The chassis plate of a small indoor teaching robot; everything mounts on it. Five a year, under 90 g. Datum: x forward from the axle, y to the left from the centreline, mm.

- Motor brackets below, 6 thick: x −11 to 22, y ±45; M3 screws at x −6 and 17.
- Castor below: M3 screws at (−112, 0) and (−86, 0); its roller trails to x −121.
- Board stands on top: 2.9 screws at (−10, ±17) and (12, ±17).
- Line board below: M3 at (56, ±23); its lead, five 1 mm wires, drops past the plate's right edge at about (26, −56).
- Wheels ø69 on the axle, higher than the plate: inner faces at y ±67.
- Distance sensors on vertical faces at x 84 about y 0, and at y ±64 about x 56; 2.9 screws 37 apart.
- Antenna pivots, ø5 with a fin 2.6 × 5.5 behind: (79, ±25.5), pointing 7.5° (right) and 25° (left) outward, stopped at ±12°.
- Antenna switches: 2.2 screws 12.2 behind each pivot, 3.25 either side of the antenna's line.
- Spare ø5 hole: (72, 47).
- Battery box on top, on a glued foam pad: x −91 to −39, y ±10. A hand presses 50 N on it at x −67.

The sensors screw into the plate's edge, and that sets the thickness: 6 mm leaves 1.5 mm of plastic beside a 2.9 mm screw. Black ABS plate is light and easily cut. It is routed from both faces, because pockets, seats and countersinks need controlled depth.

Nine pockets, 4 mm deep, take out 36 g and leave a 2 mm skin between ribs. The tail stays solid round the castor's two brass inserts and narrows to 18 mm. Under 50 N the ribs see about 8 MPa.

The brackets stand in seats 1.5 mm deep with relieved corners, so their square ends go in. Their screws are countersunk on top. Each antenna pivot gets a 5.3 mm bore with a slot behind it. The slot's flanks lie 12° either side, so the fin lands flat on them. Switch screw heads sink 1 mm from below. Pockets and the two side notches have 3.5 mm inside corners for a 6 mm cutter.

The part in build123d (millimetres):

```python
"""Deck."""

import math
from build123d import *

SIDES = {"right": -1, "left": 1}
UP = (Align.CENTER, Align.CENTER, Align.MIN)
DOWN = (Align.CENTER, Align.CENTER, Align.MAX)
SUNK_HEAD_D = 6.72
PILOT_29 = 2.3
CLEAR_22, CLEAR_3 = 2.4, 3.4
INSERT_D = 4
INSERT_HOLE_L = 4.5
DECK_T, DECK_Z = 6, 50
DECK_TOP = DECK_Z + DECK_T
DECK_HALF, NOSE_X = 64, 84
TAIL_X, TAIL_HALF = -119, 9
FLANK_X, FLANK_R = -17, 170
NOTCH_X, NOTCH_Y = (-1, 31), 51
DECK_CORNER, INSIDE_CORNER = 1, 3.5  # inside corners take a 6 mm cutter
SPARE_HOLE, SPARE_HOLE_D = (72, 47), 5
POCKET_DEPTH, RIB_HALF = 4, 1.5
SIDE_POCKETS = [
    [(-46, RIB_HALF), (-17, RIB_HALF), (-17, 57), (-46, 32)],
    [(-14, RIB_HALF), (27, RIB_HALF), (27, 38), (-14, 38)],
    [(30, RIB_HALF), (50, RIB_HALF), (50, 48), (30, 48)],
    [(53, 33), (66, 33), (66, 60), (53, 60)],
]
NOSE_POCKET = [(53, -12), (80, -12), (80, 12), (53, 12)]
POCKETS = [[(x, side * y) for x, y in corners] for side in SIDES.values() for corners in SIDE_POCKETS] + [NOSE_POCKET]
EDGE_PILOT_DEPTH = 8.5
SPOT_D, SPOT_DEPTH = 5, 1  # sinks the heads of the switches' screws
CASE_Y = 48
BRACKET_T = DECK_T
BRACKET_X = (-11, 22)
SEAT_DEPTH, SEAT_PLAY, SEAT_RELIEF = 1.5, 0.4, 2.4
BRACKET_Y = CASE_Y - BRACKET_T / 2
BRACKET_SCREW_X = (-6, 17)
CASTOR_X = -99
PLATE_SCREWS = (-13, 13)
STAND_Y = 17
STAND_SCREW_X = (-10, 12)
LINE_X = 71
LINE_SCREWS = [(-15, side * 23) for side in SIDES.values()]
RANGE_X = 56
RANGE_PITCH = 37
FEELER_AT, FEELER_SWING = (79, 25.5), 12
FEELER_SPLAY = {"right": 7.5, "left": 25}  # the two antennae are alike, but the left one is set further out
PIVOT_D = 5
PIVOT_PLAY = 0.3
FIN_T = 2.6
KEYHOLE_L = 7.2
KEYHOLE_CORNER = 1.1
BUMP_X = -7.6
BUMP_BODY, BUMP_HOLES = (6.5, 12.8, 4.8), [(-4.6, -3.25), (-4.6, 3.25)]  # from the middle of the switch's face


def polar(radius, degrees):
    return radius * math.cos(math.radians(degrees)), radius * math.sin(math.radians(degrees))


RANGE = {
    "right": Location((RANGE_X, -DECK_HALF, DECK_Z + DECK_T / 2), (0, 0, -90)),
    "left": Location((RANGE_X, DECK_HALF, DECK_Z + DECK_T / 2), (0, 0, 90)),
    "front": Pos(NOSE_X, 0, DECK_Z + DECK_T / 2),
}
FEELER = {side: Location((FEELER_AT[0], side * FEELER_AT[1], DECK_TOP), (0, 0, side * FEELER_SPLAY[name])) for name, side in SIDES.items()}
BUMP = {side: frame * Location((BUMP_X, 0, BUMP_BODY[2] / 2), (90 + side * 90, 0, 0)) for side, frame in FEELER.items()}  # the left one lies on its back


def point(frame, x=0, y=0, z=0):
    return (frame * Pos(x, y, z)).position


DECK_INSERTS = [(CASTOR_X + x, 0) for x in PLATE_SCREWS]
BRACKET_SCREWS = [(x, side * BRACKET_Y) for side in SIDES.values() for x in BRACKET_SCREW_X]
STAND_SCREWS = [(x, side * STAND_Y) for side in SIDES.values() for x in STAND_SCREW_X]
DECK_BOLTS = [(LINE_X + x, y) for x, y in LINE_SCREWS]
SWITCH_SCREWS = [tuple(point(frame, *at))[:2] for frame in BUMP.values() for at in BUMP_HOLES]
RANGE_SCREWS = [frame * Location((0, side * RANGE_PITCH / 2, 0), (0, 90, 0)) for frame in RANGE.values() for side in (-1, 1)]


def deck_outline():
    with BuildSketch() as plan:
        with BuildLine():
            Polyline((FLANK_X, -DECK_HALF), (NOSE_X, -DECK_HALF), (NOSE_X, DECK_HALF), (FLANK_X, DECK_HALF))
            RadiusArc((FLANK_X, DECK_HALF), (TAIL_X, TAIL_HALF), FLANK_R)
            Line((TAIL_X, TAIL_HALF), (TAIL_X, -TAIL_HALF))
            RadiusArc((TAIL_X, -TAIL_HALF), (FLANK_X, -DECK_HALF), FLANK_R)
        make_face()
        fillet(plan.vertices(), DECK_CORNER)
        with Locations(*[(sum(NOTCH_X) / 2, side * DECK_HALF) for side in SIDES.values()]):
            RectangleRounded(NOTCH_X[1] - NOTCH_X[0], 2 * (DECK_HALF - NOTCH_Y), INSIDE_CORNER, mode=Mode.SUBTRACT)
        fillet([v for v in plan.vertices() if round(v.X) in NOTCH_X and round(abs(v.Y)) == DECK_HALF], DECK_CORNER)
    return plan.sketch


def pocket(corners):
    with BuildSketch() as floor:
        Polygon(*corners, align=None)
        fillet(floor.vertices(), INSIDE_CORNER)
    return floor.sketch


def bracket_seat(side):
    """Its corners are relieved for the bracket's square ones."""
    length, width = BRACKET_X[1] - BRACKET_X[0] + SEAT_PLAY, BRACKET_T + SEAT_PLAY
    with BuildSketch() as seat, Locations((sum(BRACKET_X) / 2, side * BRACKET_Y)):
        Rectangle(length, width)
        with GridLocations(length - SEAT_RELIEF / 2, width - SEAT_RELIEF / 2, 2, 2):
            Circle(SEAT_RELIEF / 2)
    return seat.sketch


def keyhole(side):
    """The bore of an antenna's pivot; the flanks behind it stop the fin."""
    root = Vector(polar(FIN_T / 2, 90 - FEELER_SWING))
    flank = [root, root + polar(KEYHOLE_L, 180 - FEELER_SWING)]
    with BuildSketch() as opening:
        Polygon(*[(p.X, p.Y) for p in flank], *[(p.X, -p.Y) for p in flank[::-1]], align=None)
        fillet(opening.vertices().group_by(Axis.X)[0], KEYHOLE_CORNER)
        Circle((PIVOT_D + PIVOT_PLAY) / 2)
    return Pos(0, 0, -DECK_TOP) * FEELER[side] * opening.sketch


with BuildPart() as deck:
    extrude(deck_outline(), DECK_T)
    for corners in POCKETS:
        extrude(pocket(corners), POCKET_DEPTH, dir=(0, 0, 1), mode=Mode.SUBTRACT)
    for side in SIDES.values():
        extrude(bracket_seat(side), SEAT_DEPTH, dir=(0, 0, 1), mode=Mode.SUBTRACT)
        extrude(keyhole(side), DECK_T, dir=(0, 0, 1), mode=Mode.SUBTRACT)
    for diameter, depth, places in ((INSERT_D, INSERT_HOLE_L, DECK_INSERTS), (SPOT_D, SPOT_DEPTH, SWITCH_SCREWS)):
        with Locations(*places):
            Cylinder(diameter / 2, depth, align=UP, mode=Mode.SUBTRACT)
    for diameter, places in ((SPARE_HOLE_D, [SPARE_HOLE]), (CLEAR_3, STAND_SCREWS + DECK_BOLTS), (CLEAR_22, SWITCH_SCREWS)):
        with Locations(*places):
            Hole(diameter / 2)
    with Locations(*[(*at, DECK_T) for at in BRACKET_SCREWS]):
        CounterSinkHole(CLEAR_3 / 2, SUNK_HEAD_D / 2, counter_sink_angle=90)
    with Locations(*[Pos(0, 0, -DECK_Z) * frame for frame in RANGE_SCREWS]):
        Cylinder(PILOT_29 / 2, EDGE_PILOT_DEPTH, align=DOWN, mode=Mode.SUBTRACT)

result = deck.part
```
